Design the thigh half of a locking prosthetic knee (1,200 a year, exposed to sweat), measured from the knee's axle. On the leg's centreline, 12 mm ahead, it takes an M16 × 1 steel pyramid with a 22 × 3 mm flange on a 0.5 mm shim, flush at 30 mm up in a dome of 25 mm radius, which bears 159 N m and is kept from turning by an M3 set screw from behind, 22.5 mm up; below that slides a 9.92 mm latch whose 6 mm cross pin lies 6.5 mm up and lifts 6 mm, and which pushes sideways with 4.9 kN. It swings 140° in a fork 25.7 mm wide on two bushes, 11.025 mm across, flanked by 16 mm washers 1 mm thick, and when straight rests through two 6 mm hard pads 3 mm thick, chamfered to 4.8 mm at their inner ends, 6 mm to either side, 22 mm ahead and 9 mm down, on stops that push with up to 7.4 kN on one side.

Dome, pyramid thread and latch bore must share one axis, so they are turned in one chucking from 50 mm bar. The block below the neck is milled. The alloy is 7075-T6, as a pad under 7.4 kN presses its seat with about 415 MPa. It is anodised, as sweat would pit it bare; only the bush seats are kept free of it, for the light press, and are sealed by the retaining compound that the bushes are set in.

The sides are flat and 24.5 mm apart, and end under the dome's rim in an R1 root, because a sharp corner there would start cracks. Recesses 0.5 mm deep hold the washers. Between the 10 mm latch bore and the 11 mm bush seat remain 1.5 mm of wall.

The pin's slot is 7.5 mm wide, so the latch bore does the guiding. It is 12.3 mm high: the pin rests on its lower end when locked and has 0.3 mm to spare when lifted.

Round the axle the body is a knuckle of 9 mm radius. Above it, a flat 3 mm behind the axle lands on the fork at 140°.

The model, in CadQuery:

```python
"""Upper body. z runs up the leg's centreline and the front is -y; the knee's axle runs along x at y = 12, z = 54.5."""

from math import radians, sqrt, tan
import cadquery as cq

PIVOT_Y, PIVOT_Z = 12, 54.5
LEAD_IN = 0.3
BLEND_R = 1.5
DOME_R, DOME_TOP = 25, 84.5
RIM_R, RIM_FROM, RIM_TO, RIM_CHAMFER = 19, 74.5, 79, 0.25
NECK_R, NECK_FILLET, NECK_FROM, NECK_COVE = 17.25, 1.5, 71, 6
UPPER_W, UPPER_BOTTOM = 24.5, 45.5
SIDE_TOP = RIM_FROM - NECK_FILLET
SIDE_ROOT_R = 1  # where the flat sides end under the rim
FRONT_R, FRONT_CORNER = 18.6, 0.5
CHIN_Y, CHIN = -14.5, 10
BOSS_R = PIVOT_Z - UPPER_BOTTOM
BACK_BEHIND, BACK_TOP, BACK_FILLET = 3, 74, 3.25  # the flat behind the axle that lands on the fork at full flexion
UPPER_BAR_D = 50
SLOT_W, SLOT_TOP = 7.5, 70.3
ROOT_R = 0.5
FLANGE_D, FLANGE_T = 22, 3  # sunk flush into the dome
SHANK_D, SHANK_PITCH, SHANK_L = 16, 1, 13.5  # M16 x 1 at 120 N m: 38 kN, which keep the flange shut up to 170 N m
SHANK_TAPPED, SHANK_BORED = SHANK_L + 1.6, SHANK_L + 3.2
SHIM_T = 0.5
SEAT_D, SEAT_DEPTH = FLANGE_D + 0.2, FLANGE_T + SHIM_T
KEEPER_D = 3
KEEPER_Z = 77
RECESS_D, RECESS_DEPTH = 16.4, 0.5
RECESS_X = UPPER_W / 2 - RECESS_DEPTH
BUSH_D = 11
PIN_D = 6
PIN_Z = 61
SLOT_BOTTOM = PIN_Z - PIN_D / 2
LATCH_D = 10
STOP_X = 6
STOP_Y = -10
STOPS = [(STOP_X, STOP_Y), (-STOP_X, STOP_Y)]
PAD_D, PAD_T = 6, 3


def upper_section():
    """Half section of the turned upper body: dome, rim, neck, and the bores for pyramid and latch."""
    centre_z = RIM_TO - sqrt(DOME_R**2 - RIM_R**2)
    crown = (sqrt(DOME_R**2 - (DOME_TOP - centre_z) ** 2), DOME_TOP)
    cove_end = (NECK_R + NECK_COVE, NECK_FROM - NECK_COVE)
    major, minor, bore = SHANK_D / 2, (SHANK_D - SHANK_PITCH) / 2, LATCH_D / 2
    seat, tapped, bored = DOME_TOP - SEAT_DEPTH, DOME_TOP - SHANK_TAPPED, DOME_TOP - SHANK_BORED
    return (
        cq.Workplane("XZ")
        .moveTo(*crown)
        .radiusArc((RIM_R, RIM_TO), DOME_R)
        .lineTo(RIM_R, RIM_FROM + RIM_CHAMFER)
        .lineTo(NECK_R + NECK_FILLET, RIM_FROM)
        .radiusArc((NECK_R, SIDE_TOP), -NECK_FILLET)
        .lineTo(NECK_R, NECK_FROM)
        .radiusArc(cove_end, -NECK_COVE)
        .polyline(
            [
                (UPPER_BAR_D / 2, cove_end[1]),
                (UPPER_BAR_D / 2, UPPER_BOTTOM),
                (bore + LEAD_IN, UPPER_BOTTOM),
                (bore, UPPER_BOTTOM + LEAD_IN),
                (bore, bored - LEAD_IN),
                (bore + LEAD_IN, bored),
                (minor, bored),
                (minor, tapped),
                (major, tapped),
                (major, seat - LEAD_IN),
                (major + LEAD_IN, seat),
                (SEAT_D / 2, seat),
                (SEAT_D / 2, DOME_TOP - LEAD_IN),
                (SEAT_D / 2 + LEAD_IN, DOME_TOP),
            ],
            includeCurrent=True,
        )
        .close()
    )


def upper_plan():
    """The upper body below the neck, seen from above: a round front, flat sides and a flat back."""
    x, back = UPPER_W / 2, PIVOT_Y + BOSS_R
    y = -sqrt(FRONT_R**2 - x**2)
    return (
        cq.Workplane("XY", origin=(0, 0, UPPER_BOTTOM))
        .moveTo(-x, y)
        .threePointArc((0, -FRONT_R), (x, y))
        .lineTo(x, back)
        .lineTo(-x, back)
        .close()
    )


def upper_profile():
    """The upper body seen from the side: a relieved chin, a knuckle round the axle, and the flat above it."""
    front, back, rear, top = -RIM_R - 1, PIVOT_Y + BACK_BEHIND, PIVOT_Y + BOSS_R, DOME_TOP + 1
    chin = (front, UPPER_BOTTOM + (CHIN_Y - front) * tan(radians(CHIN)))
    knuckle_end = (back, PIVOT_Z + sqrt(BOSS_R**2 - BACK_BEHIND**2))
    return (
        cq.Workplane("YZ", origin=(-UPPER_BAR_D / 2, 0, 0))
        .moveTo(PIVOT_Y, UPPER_BOTTOM)
        .threePointArc((rear, PIVOT_Z), knuckle_end)
        .polyline(
            [(back, BACK_TOP), (rear, BACK_TOP), (rear, top), (front, top), chin, (CHIN_Y, UPPER_BOTTOM)],
            includeCurrent=True,
        )
        .close()
        .extrude(UPPER_BAR_D)
        .edges(cq.selectors.NearestToPointSelector((0, *knuckle_end)))
        .fillet(BACK_FILLET)
        .edges(cq.selectors.NearestToPointSelector((0, back, BACK_TOP)))
        .fillet(ROOT_R)
    )


body = upper_section().revolve(360, (0, 0), (0, 1))

# Front, sides and back, milled up to the top of the neck, where they end in a round root
head = (
    cq.Workplane("XY", origin=(0, 0, SIDE_TOP))
    .circle(UPPER_BAR_D / 2 + 2 * SIDE_ROOT_R)
    .extrude(DOME_TOP - SIDE_TOP + 1)
)
shoulder = cq.selectors.BoxSelector(
    (-UPPER_BAR_D / 2, -UPPER_BAR_D / 2, SIDE_TOP - 0.1),
    (UPPER_BAR_D / 2, UPPER_BAR_D / 2, SIDE_TOP + 0.1),
    boundingbox=True,
)
block = (
    upper_plan()
    .extrude(SIDE_TOP - UPPER_BOTTOM)
    .edges("|Z")
    .edges("<Y")
    .fillet(FRONT_CORNER)
    .union(head)
    .edges(shoulder)
    .fillet(SIDE_ROOT_R)
)
body = body.intersect(block).intersect(upper_profile())

# Blend along the front's lower edge
blend = (
    cq.Workplane("XZ")
    .moveTo(FRONT_R - BLEND_R, UPPER_BOTTOM)
    .radiusArc((FRONT_R, UPPER_BOTTOM + BLEND_R), -BLEND_R)
    .lineTo(FRONT_R + BLEND_R, UPPER_BOTTOM + BLEND_R)
    .lineTo(FRONT_R + BLEND_R, UPPER_BOTTOM - BLEND_R)
    .lineTo(FRONT_R - BLEND_R, UPPER_BOTTOM - BLEND_R)
    .close()
    .revolve(180, (0, 0), (0, -1))
)
body = body.cut(blend)

# Slot for the lock pin
slot = (
    cq.Workplane("YZ", origin=(-UPPER_W, 0, (SLOT_BOTTOM + SLOT_TOP) / 2))
    .slot2D(SLOT_TOP - SLOT_BOTTOM, SLOT_W, 90)
    .extrude(2 * UPPER_W)
)
body = body.cut(slot)

# Seats for the bushes, recesses for the thrust washers
seats = (
    cq.Workplane("XY", origin=(0, PIVOT_Y, PIVOT_Z))
    .polyline(
        [
            (-UPPER_W / 2, 0),
            (-UPPER_W / 2, RECESS_D / 2),
            (-RECESS_X, RECESS_D / 2),
            (-RECESS_X, BUSH_D / 2 + LEAD_IN),
            (-RECESS_X + LEAD_IN, BUSH_D / 2),
            (RECESS_X - LEAD_IN, BUSH_D / 2),
            (RECESS_X, BUSH_D / 2 + LEAD_IN),
            (RECESS_X, RECESS_D / 2),
            (UPPER_W / 2, RECESS_D / 2),
            (UPPER_W / 2, 0),
        ]
    )
    .close()
    .revolve(360, (0, 0), (1, 0))
)
body = body.cut(seats)

# Seats for the stop pads
pad = (
    cq.Workplane("XZ")
    .polyline([(0, 0), (PAD_D / 2 + LEAD_IN, 0), (PAD_D / 2, LEAD_IN), (PAD_D / 2, PAD_T), (0, PAD_T)])
    .close()
    .revolve(360, (0, 0), (0, 1))
)
for x, y in STOPS:
    body = body.cut(pad.translate((x, y, UPPER_BOTTOM)))

# M3 for the pyramid's keeper
keeper = cq.Workplane("XZ", origin=(0, 0, KEEPER_Z)).circle(KEEPER_D / 2).extrude(-(RIM_R + 1))
body = body.cut(keeper)

result = body
```
